- Guides one sliding outrigger beam across the floor of a narrow cart.
- x runs outward from the cart's middle; heights are from the beam's centreline.
- Beam: steel tube 30 wide, 50 high. Stowed, it lies from x = −170 to 178.5; it draws out 220.
- An 8 mm pin through the beam at x = −120 stands out on the +y side. It must stop the beam at both ends of travel.
- An M10 ball plunger comes down onto the beam at x = 116, held in a plate on top of this part.
- A twin lies alongside on the −y side. One of the four also carries two 30 mm square posts, at x = ±148.
- It is joined to a 6 mm steel floor; the cart is 363 wide inside.
- Load: 1,000 N upward at the foot, x = 428.
- Indoors. 240 a year.

A beam that slides in a straight line wants a tube round it, and 35 x 55 x 2 rectangular tube leaves 0.5 mm all round the 30 x 50 beam. The weld bead inside ordinary tube can fill that gap and jam the beam, so the tube must be ordered with its inner bead removed. S235 welds to the floor without trouble.

I saw it to 344 mm, so it ends inside the cart's skin. With the beam right out, 122 mm still lies in the sleeve. The foot's 1,000 N, 256 mm beyond the mouth, then presses with 1,000 × 256 / 122 = 2.1 kN at the beam's inner end. The play lets the foot rise about 3 mm.

The pin runs in a slot 228 mm long and 9 high, whose ends are the stops. It is cut in the +y wall only, clear of the twin, and at mid-height, where bending stress is lowest. An 11 mm hole on top passes the plunger; a 2 mm wall is too thin for its thread.

CAD program (CadQuery, mm):

```python
"""Outrigger sleeve."""

import cadquery as cq

CLEAR = {2: 2.4, 3: 3.4, 4: 4.5, 5: 5.5, 6: 6.6, 8: 9, 10: 11}
TUBE_WALL = 2
SLEEVE = (35, 55)
SLEEVE_HALF = 172
RIG_TRAVEL = 220
STOP_PIN = (8, 50)
STOP_PIN_X = -120
STOP_SLOT = 9
DETENT_X = 116
PLUNGER = (10, 19)


def box_tube(size, x0, x1):
    plane = cq.Workplane("YZ", origin=(x0, 0, 0))
    inner = [v - 2 * TUBE_WALL for v in size]
    bore = plane.rect(*inner).extrude(x1 - x0).edges("|X").fillet(1)
    return plane.rect(*size).extrude(x1 - x0).edges("|X").fillet(3).cut(bore)


def make_sleeve():
    """The beam's pin stops at both ends of its slot."""
    slot = (
        cq.Workplane("XZ", origin=(STOP_PIN_X + RIG_TRAVEL / 2, SLEEVE[0] / 2, 0))
        .slot2D(RIG_TRAVEL + STOP_PIN[0], STOP_SLOT)
        .extrude(TUBE_WALL)
    )
    plunger_hole = (
        cq.Workplane("XY", origin=(DETENT_X, 0, SLEEVE[1] / 2))
        .circle(CLEAR[PLUNGER[0]] / 2)
        .extrude(-TUBE_WALL)
    )
    return box_tube(SLEEVE, -SLEEVE_HALF, SLEEVE_HALF).cut(slot).cut(plunger_hole)


result = make_sleeve()
```
